At the end of a feeder's rail, M6 x 20 screws with 12 mm heads must be taken one at a time and moved over one of two drop holes in turn, where air blows them down. Datum: the rail's end at y 0, z from the channel floor, slide at its start.

- Channel along y: x -7 to 19.5, 8 mm high under a cap.
- Groove in its floor for the shanks: centred on x 0, 6.4 mm wide, 22 deep, with round ends at y ±44.7.
- Screws enter from the -x side at y 0.
- Drop holes: 12.8 mm, at x 0, y ±25.
- Drive: an air cylinder on the +y side pushes with up to 100 N and pulls with up to 86 N over 25 mm, toward -y from the start. Its M4 rod end, 8 mm long, meets the slide at x 11, y 41, z 4.

Up to 40 strokes a minute. The blast must not push back the waiting screws. 20 a year.

I give the slide two pockets 25 mm apart, equal to the stroke. At either end of travel one pocket faces the rail and the other stands over a drop hole, so every stroke delivers a screw. The pockets are 12.8 mm wide for the 12 mm head and open toward the rail.

The air would escape along the shank groove. A keel under the slide, 6.2 mm wide and reaching 21.8 mm down, fills that groove. The 12.2 mm of solid metal left between the pockets then shuts off the waiting screws. The next screw's head reaches 0.9 mm past the slide's face into the open pocket, so each stroke pushes the queue back a little. Sharp, the two edges that do this, at y 6.4 and 18.6, would scrape the heads. I round them to 1 mm, so that the head meets only the round over its 0.9 mm.

The body is 26.3 x 57 x 7.8 mm, with 0.2 mm of play in width and height. It rubs on steel and screws all day, so it is 42CrMo4, blackened. It is milled from a block in two set-ups, the keel in the second. The M4 thread is drilled and tapped from the end in a third set-up, 10 mm deep at x 11, beside the pockets, which end at x 6.4.

The part in CadQuery (millimetres):

```python
"""Escapement slide. Its z 0 is the underside of the body, 0.1 above the channel floor."""

from math import radians, tan
import cadquery as cq

PITCH, CORE = 0.7, 3.3  # M4
INLET_BORE = 12.8
TRACK, TRACK_DEPTH = 6.4, 22  # for M6 x 20 pan head screws
ESCAPE_PITCH = 25
ESCAPE_Z = (-36, 8)
CHANNEL_X = (-7, 19.5)
SLIDE_Y = (-16, 41)
SLIDE_PLAY = 0.2
SLIDE_ROD = (11, 4)


def tap_blind(point, m, depth):
    """Thread of that depth along -Y in a hole that is drilled three pitches deeper."""
    drilled = depth + 3 * PITCH
    tip = drilled + CORE / 2 / tan(radians(59))
    return (
        cq.Workplane("XY", origin=point)
        .polyline([(0, 0), (m / 2, 0), (m / 2, -depth), (CORE / 2, -depth), (CORE / 2, -drilled), (0, -tip)])
        .close()
        .revolve(360, (0, 0), (0, 1))
    )


xs, height = (CHANNEL_X[0] + SLIDE_PLAY / 2, CHANNEL_X[1] - SLIDE_PLAY / 2), ESCAPE_Z[1] - SLIDE_PLAY
length = SLIDE_Y[1] - SLIDE_Y[0]

body = cq.Workplane("XY", origin=(xs[0], SLIDE_Y[0], 0)).box(xs[1] - xs[0], length, height, centered=False)

# this keel shuts the track behind the screw that is blown
keel = cq.Workplane("XY", origin=(0, SLIDE_Y[0], SLIDE_PLAY - TRACK_DEPTH)).box(
    TRACK - SLIDE_PLAY, length, TRACK_DEPTH - SLIDE_PLAY, centered=(True, False, False)
)

slots = (
    cq.Workplane("XY", origin=(0, 0, -TRACK_DEPTH))
    .pushPoints([(-10, 0), (-10, ESCAPE_PITCH)])
    .slot2D(20 + INLET_BORE, INLET_BORE)
    .extrude(TRACK_DEPTH + height)
)

result = body.union(keel).cut(slots)
for y in (INLET_BORE / 2, ESCAPE_PITCH - INLET_BORE / 2):
    # these edges push back the next screw's head
    result = result.edges(cq.selectors.NearestToPointSelector((xs[0], y, height / 2))).fillet(1)

result = result.cut(tap_blind((SLIDE_ROD[0], SLIDE_Y[1], SLIDE_ROD[1] - SLIDE_PLAY / 2), 4, 10))
```
